Two dry canisters protect circuit boards at 3,000 m depth. One lid design must close both, carry all their connectors and hold the board's frame.

- Canister mouth: 141 mm bore, 190 mm outside, flat end face with eight M6 threads on an 86 mm radius, the first at 22.5°.
- Five M16 × 1.5 connectors, 19 mm long; on one canister a pressure sensor takes the place of one. Three have 40 mm locking sleeves, and their places differ between the canisters; the others need 26 mm.
- Relief valve: M10 × 1, 12 mm long, 14 mm hexagon.
- Board frame: two M5 screws from below at (±15, 53) mm from the axis.
- 30 MPa outside, air inside.
- Opened for service by hand, after months in the sea.
- 12 a year.

At 30 MPa the sea pushes this lid on with some 470 kN, so the screws only hold it in air. Eight M6, with sunk heads, are enough.

Thickness does the work. A 16 mm flange and a 30 mm spigot make 46 mm of 316. As a plain disc that bends to about 90 MPa, and to some 120 MPa where two connector holes lie in line, against a yield of about 205 MPa.

The spigot is 140.9 mm across and carries two O-rings, so one damaged ring doesn't flood the boards. Of the five connector holes, any that may take a 40 mm sleeve stand at least 42.9 mm apart, and one lid suits both canisters.

After months in the sea the seals stick. Two M6 holes take screws that jack the lid off the end face. It is turned in two chuckings and then drilled in a jig.

The part in CadQuery (millimetres):

```python
"""Canister lid."""

import math
import cadquery as cq

CLEAR = {3: 3.4, 4: 4.5, 5: 5.5, 6: 6.6, 8: 9, 10: 11, 12: 13.5, 16: 17.5, 24: 25}  # ISO 273
PITCH = {3: 0.5, 4: 0.7, 5: 0.8, 6: 1, 8: 1.25, 10: 1.5, 12: 1.75, 16: 2, 24: 3}  # ISO 261
COLLAR_BORE = 141
LID_SEAT = (11, 6.5)
RELIEF, RELIEF_AT = (10, 1, 12), (31, 30)
LID_D, LID_T, LID_SPIGOT, LID_BOLT_R, PORT_D, PORT_PITCH = 196, 16, 30, 86, 16, 1.5
SOCKET_L = 19
PORTS = ((4, -42), (-38, -33), (38, -6), (-44, 14), (2, 22))
CHASSIS_SCREWS = ((-15, 53), (15, 53))


def groove(r, z, width, depth):
    """Corners of an O-ring groove, going up the outside of a section."""
    return (r, z - width / 2), (r - depth, z - width / 2), (r - depth, z + width / 2), (r, z + width / 2)


def turned(points):
    """A turned piece from half its section, through (r, z)."""
    return cq.Workplane("XZ").polyline(points).close().revolve(360, (0, 0), (0, 1))


def tap_blind(d, depth):
    """Cutter for a blind tapped hole, going up from the origin."""
    drill_r = round(d - PITCH[d] + 0.01, 1) / 2
    end = depth + 3 * PITCH[d]
    point = drill_r / math.tan(math.radians(59))
    return turned([(0, 0), (d / 2, 0), (d / 2, depth), (drill_r, depth), (drill_r, end), (0, end + point)])


LID_RINGS = (-21, -10)

r = COLLAR_BORE / 2 - 0.05
lid = turned([
    (0, -LID_SPIGOT),
    (r - 1.5, -LID_SPIGOT),
    (r, -LID_SPIGOT + 1.5),
    *[c for z in LID_RINGS for c in groove(r, z, 5.1, 3.15)],
    (r, 0),
    (LID_D / 2 - 0.5, 0),
    (LID_D / 2, 0.5),
    (LID_D / 2, LID_T - 1.5),
    (LID_D / 2 - 1.5, LID_T),
    (0, LID_T),
])

top = cq.Workplane("XY", origin=(0, 0, LID_T))
lid = (
    lid.copyWorkplane(top)
    .polarArray(LID_BOLT_R, 22.5, 360, 8)
    .cboreHole(CLEAR[6], *LID_SEAT, depth=LID_T)
    .copyWorkplane(top)
    .pushPoints(PORTS)
    .cboreHole(PORT_D - PORT_PITCH, PORT_D, SOCKET_L + 3)
    # two screws here lift a lid out of its seals
    .copyWorkplane(top)
    .polarArray(LID_BOLT_R, 45, 360, 2)
    .hole(6, LID_T)
    .copyWorkplane(top)
    .pushPoints([RELIEF_AT])
    .cboreHole(RELIEF[0] - RELIEF[1], RELIEF[0], RELIEF[2] + 3)
)

for x, y in CHASSIS_SCREWS:
    lid = lid.cut(tap_blind(5, 11).translate((x, y, -LID_SPIGOT)))

result = lid
```
